- Gives a flat mounting face to a plug-in connector at the top of a round hull tube. 24 a year.
- Tube: aluminium, bore 165. It can't be drilled here, as the sea is outside.
- Connector: 44 wide, its back flat against the part and square to the tube's axis. Two M3 screws, 15 either side of the middle and 73 above the axis, reach 6 mm into the part.
- Leads of 3 mm leave the connector's back 62 above the axis and must run straight on.
- Allow 100 N along the tube, 62 above its axis, when the connector mates.
- Dry air inside the hull.

With no drilling allowed, the load has to go into the tube through glue, and the part needs a broad curved back. I cut it from 12 mm 5052 plate: the laser gives the arc and the flat underside in one outline, and only two threads remain to be cut.

The arc's radius is 82.45, which leaves 0.05 for adhesive. It is 48 wide, a little more than the connector, so the bond covers about 48.7 x 12 = 584 mm². The 100 N of mating load is then 0.17 MPa of shear. It also acts 19.3 below the bond's mean height, and those 1930 N mm try to peel the part off: over 48.7 x 12² / 6 = 1169 mm³ that is about 1.65 MPa at the bond's edge, ten times the shear. A toughened epoxy bears well over 10 MPa in tension, provided that the arc and the bore are abraded and degreased first.

The underside lies 68 above the axis. That clears the leads, whose tops are at 63.5, and leaves 3.5 of metal below the M3 threads. These run right through the plate, so the 6 mm of screw never meets a bottom.

CAD program (CadQuery, mm):

```python
"""Socket shoe. The origin lies on the tube's axis, which runs along z; y points up, so the heights named z are drawn along y."""

import cadquery as cq

HULL_R = 87.5
TUBE_BORE_R = 82.5
BOND_GAP = 0.05
LINK_SCREW_Y = 15
CROWN_LINK = {"width": 44, "from": 55, "to": 78, "nose": 20, "nose z": 62, "screw z": 73, "pins": (-16.5, 16.5)}
SHOE_W, SHOE_T, SHOE_Z = 48, 12, 68
LINK_HOLES = lambda link: [(side * LINK_SCREW_Y, link["screw z"]) for side in (-1, 1)]

blank = (
    cq.Workplane("XY")
    .center(0, SHOE_Z)
    .box(SHOE_W, HULL_R, SHOE_T, centered=(True, False, False))
)

shoe = (
    cq.Workplane("XY")
    .circle(TUBE_BORE_R - BOND_GAP)
    .extrude(SHOE_T)
    .intersect(blank)
    .faces(">Z")
    .workplane(origin=(0, 0, 0))
    .pushPoints(LINK_HOLES(CROWN_LINK))
    .hole(2 * 1.5)
)

result = shoe
```
